This link runs beside the forearm of a palletizing robot, from a pin on the elbow frame to a pin on the wrist, and keeps the wrist level.

- The pins are parallel and 1,500 mm apart. At each, the link turns on two taper roller bearings, 40 × 68 × 19 mm, behind seals 5 mm wide.
- It swings from 22° above level to 110° below, and in a crash to 27° above or 113° below.
- A disc of 146 mm diameter sits on the wrist, 340 mm behind and 255 mm below the wrist pin. Its face lies 7 mm to the far side of the link's middle plane.
- A drum of 356 mm diameter crosses that plane, 340 mm behind and 255 mm below the elbow pin.
- Load: 13 kN pull and 6 kN push, reversing every cycle.
- The elbow drive carries its weight, so it should be light.
- 300 a year.

Push over 1,500 mm makes this a strut, and its weight counts. I cast it in A356 and heat-treat it to T6; iron of the same shape would weigh about 2.6 times as much. Sand casting forms eyes and shank in one piece.

The shank is 66 mm high and 38 mm thick, fluted on both sides to a 22 mm web. Sideways it has about 130,000 mm⁴, so it buckles at π² × 70,000 × 130,000 / 1,500² = 40 kN, more than six times the push.

At 22° up, the wrist's disc clears the lower edge by 3 mm. Beyond that they would meet, so a hollow 12 mm deep in the far side lets the disc pass up to 27°. At 113° down, the elbow's drum clears the shank by 2 mm, so the shank can't be made higher there.

Each eye is 56 mm wide, with a 6 mm shoulder between its two bearings. All four seats are finished in one set-up, which keeps the pins parallel.

CAD program (FreeCAD, mm):

```python
"""Levelling rod."""

import math
import FreeCAD as App
import Part
from FreeCAD import Vector

FOREARM_LENGTH = 1500  # forearm and levelling rod
HORN = Vector(340, 0, 255)  # short side of the upper parallelogram
A3_RANGE = (-110, 22)
UP = Vector(0, 0, 1)
NEAR, FAR = Vector(0, -1, 0), Vector(0, 1, 0)
FRONT = Vector(1, 0, 0)
ORIGIN = Vector(0, 0, 0)
DRAFT = 1.5
STOCK = 4
ALLOY_PRESS = {125: 0.09, 68: 0.06}  # by a cup's diameter; aluminium is warmed to take its cups, and grips them up to 100 C
CHEEK_HALF = 87
TRUNNION_D = 146
TRUNNION_T = 14
EYE_R = 45
EYE_HALF = 28
EYE_BEARING = (40, 68, 19)  # taper roller bearing 32008
EYE_SHOULDER = 3
EYE_BORE = 62
WRIST_Y = -25
ROD_Y = -133


def corners(points):
    """A closed outline through (u, v) or (u, v, radius)."""
    spots, ends, edges = [Vector(p[0], 0, p[1]) for p in points], [], []
    for k, (point, spot) in enumerate(zip(points, spots)):
        if len(point) < 3 or not point[2]:
            ends.append((spot,))
            continue
        a = (spots[k - 1] - spot).normalize()
        b = (spots[(k + 1) % len(spots)] - spot).normalize()
        half = a.getAngle(b) / 2
        run = point[2] / math.tan(half)
        middle = (a + b).normalize() * (point[2] / math.sin(half) - point[2])
        ends.append((spot + a * run, spot + middle, spot + b * run))
    for here, there in zip(ends, ends[1:] + ends[:1]):
        if len(here) == 3:
            edges.append(Part.Arc(*here).toShape())
        edges.append(Part.LineSegment(here[-1], there[0]).toShape())
    return Part.Wire(edges)


def belt(wheels, y, inset=0):
    """An outline at y, drawn taut, anticlockwise, round circles (u, v, radius), and moved inwards by inset."""
    wheels = [(u, v, r - inset) for u, v, r in wheels]
    ways = [math.atan2(b[1] - a[1], b[0] - a[0]) - math.acos(round((a[2] - b[2]) / math.dist(a[:2], b[:2]), 12))
            for a, b in zip(wheels, wheels[1:] + wheels[:1])]

    def on(wheel, way):
        return Vector(wheel[0] + wheel[2] * math.cos(way), y, wheel[1] + wheel[2] * math.sin(way))

    edges = []
    for k, wheel in enumerate(wheels):
        wrap = (ways[k] - ways[k - 1]) % math.copysign(math.tau, wheel[2])
        edges.append(Part.Arc(*(on(wheel, ways[k - 1] + wrap * f) for f in (0, 0.5, 1))).toShape())
        leaves, meets = on(wheel, ways[k]), on(wheels[(k + 1) % len(wheels)], ways[k])
        edges.append(Part.LineSegment(leaves, meets).toShape())
    return Part.Wire(edges)


def turned(profile, at=ORIGIN, out=UP):
    """A solid of revolution from corners (radius, height) or (radius, height, round)."""
    solid = Part.Face(corners(profile)).revolve(ORIGIN, UP, 360)
    solid.Placement = App.Placement(at, App.Rotation(UP, out))
    return solid


def drafted(wheels, parting, end, edge, draft=DRAFT):
    """A belt drawn along y from the parting plane to its end face with draft, and its edges rounded."""
    inset = abs(end - parting) * math.tan(math.radians(draft))
    solid = Part.makeLoft([belt(wheels, parting), belt(wheels, end, inset)], True, True)
    rim = [e for e in solid.Edges if all(abs(v.Y - end) < 0.001 for v in e.Vertexes)]
    return solid.makeFillet(edge, rim)


def boss(at, r, near, parting, far, edge=4):
    """A round, drafted boss along y."""
    slope = math.tan(math.radians(DRAFT))
    rim = [(r - slope * (parting - near), near, edge), (r, parting), (r - slope * (far - parting), far, edge)]
    return turned([(0, near), *rim, (0, far)], Vector(at.x, 0, at.z), FAR)


def seat(at, out, d, deep, lead_in=0):
    """A round face or bore. Its floor lies at `at`, and it is cut from `deep` above, along `out`."""
    r, c = d / 2, lead_in
    mouth = [(r, deep - c), (r + c, deep)] if c else [(r, deep)]
    return turned([(0, 0), (r, 0), *mouth, (0, deep)], at, out)


def eye_seats(middle, press):
    """An eye's two faces and bearing seats."""
    seats = []
    for out in (NEAR, FAR):
        seats.append(seat(middle + out * EYE_HALF, out, 2 * EYE_R + 4, STOCK + 1))
        seats.append(seat(middle + out * EYE_SHOULDER, out, EYE_BEARING[1] - press[EYE_BEARING[1]], EYE_HALF - EYE_SHOULDER, 0.8))
    # shoulder bore
    seats.append(seat(middle + NEAR * (EYE_SHOULDER + 1), FAR, EYE_BORE, 2 * (EYE_SHOULDER + 1)))
    return seats


ROD_OVERRUN, ROD_GAP = 5, 3  # a hollow in the rod's far side clears the wrist's disc when a crash swings the rod past its upper limit: degrees, clearance


def levelling_rod_body():
    end = FOREARM_LENGTH
    outline = [(0, 0, 41), (90, -333, -300), (end - 90, -333, -300), (end, 0, 41), (end - 90, 333, -300), (90, 333, -300)]
    body = drafted(outline, 0, 16, 4).fuse(drafted(outline, 0, -22, 4)).removeSplitter()
    for y0, y1 in ((-23, -13), (17, 9)):  # fluted on both sides
        body = body.cut(drafted([(72, 0, 23), (end - 72, 0, 23)], y0, y1, 4, 12))
    trunnion = FRONT * end - App.Rotation(FAR, A3_RANGE[1] + ROD_OVERRUN).multVec(HORN)
    body = body.cut(boss(trunnion, TRUNNION_D / 2 + ROD_GAP, WRIST_Y - CHEEK_HALF - TRUNNION_T - ROD_GAP - ROD_Y, 17, 22, 3))
    for eye in (ORIGIN, FRONT * end):
        body = body.fuse(boss(eye, EYE_R, -EYE_HALF - 3, 0, EYE_HALF + 3))
    return body.removeSplitter()


rod = levelling_rod_body()
for eye in (ORIGIN, FRONT * FOREARM_LENGTH):
    for cutter in eye_seats(eye, ALLOY_PRESS):
        rod = rod.cut(cutter)

result = rod.removeSplitter()
Part.show(result)
```
